Two battery packs are strapped to a flat tray on a drone, one each side of the centreline. Each needs something soft under it. Please design that.

The pack's base is 76 x 190 mm and it weighs 1.95 kg. Take the middle of the base as origin, with x outward and y along the pack. The straps pass down close to the pack's long sides, at y = ±45. The tray has windows beneath: 36 x 56 mm at the middle, and 48 x 26 mm at y = ±76. A screw's head, 5.7 mm across, stands 1.65 mm above the tray at (32, 0), under the pack.

With the pack off, a long 2.5 mm hexagon key must reach screws below the tray at (10, ±19) and (-20.5, ±72). The other side's layout is this one turned by 180 degrees.

A hard landing presses the pack down with about 180 N. The place is under a cover but can get damp. That makes 400 a year.

A flat piece of closed-cell polyethylene foam sheet, about 30 kg/m³, cut to outline and stuck to the tray, is enough: it cushions the pack and keeps its skin off the tray's edges.

It measures 56 x 180 mm with 6 mm corners. That is 10 mm inside the pack on each long side, so the straps can't catch it, and 5 mm inside at each end. The screw's head at (32, 0) stands about 1 mm outside the pad's edge. The thickness is 5 mm.

The tray's windows leave about 5,700 mm² of foam supported from below. The 180 N of a hard landing then presses with 0.032 N/mm², and the pack at rest with about a tenth of that. This foam gives by about a quarter at 0.04 N/mm², so at least 3.7 mm of it stays under the pack, which clears the screw's head by 2 mm. A soft open-cell foam won't do: it soaks up water, and would let the pack down onto the screw.

Four 6.2 mm holes let the key through at the given points, with room for it to lean a little. The holes nearest the edge keep 4.4 mm of foam beside them. The pattern is the same fore and aft, so one shape turned round serves the other pack.

The model, in build123d:

```python
"""Battery pad. Its underside lies on z = 0, so the middle of the pack's base is at z = 5."""

import math
from build123d import *

CUT = Mode.SUBTRACT
ROOT_U = (94, 174)
ROOT_SCREW = 19
KEY_HOLE = 6.2
PACK_X = 84
PAD = (56, 180, 5)


def polar(azimuth, u, v=0, z=0):
    """The point u out from the drone's middle at that azimuth, and v to the left of that line."""
    c, s = math.cos(math.radians(azimuth)), math.sin(math.radians(azimuth))
    return (u * c - v * s, u * s + v * c, z)


PAD_KEY_WAYS = [polar(a, ROOT_U[0], s * ROOT_SCREW) for a, s in ((0, -1), (0, 1), (60, -1), (300, 1))]

with BuildPart() as pad:
    with BuildSketch():
        RectangleRounded(PAD[0], PAD[1], 6)
        with Locations(*[(x - PACK_X, y) for x, y, _ in PAD_KEY_WAYS]):
            Circle(KEY_HOLE / 2, mode=CUT)
    extrude(amount=PAD[2])

result = pad.part
```
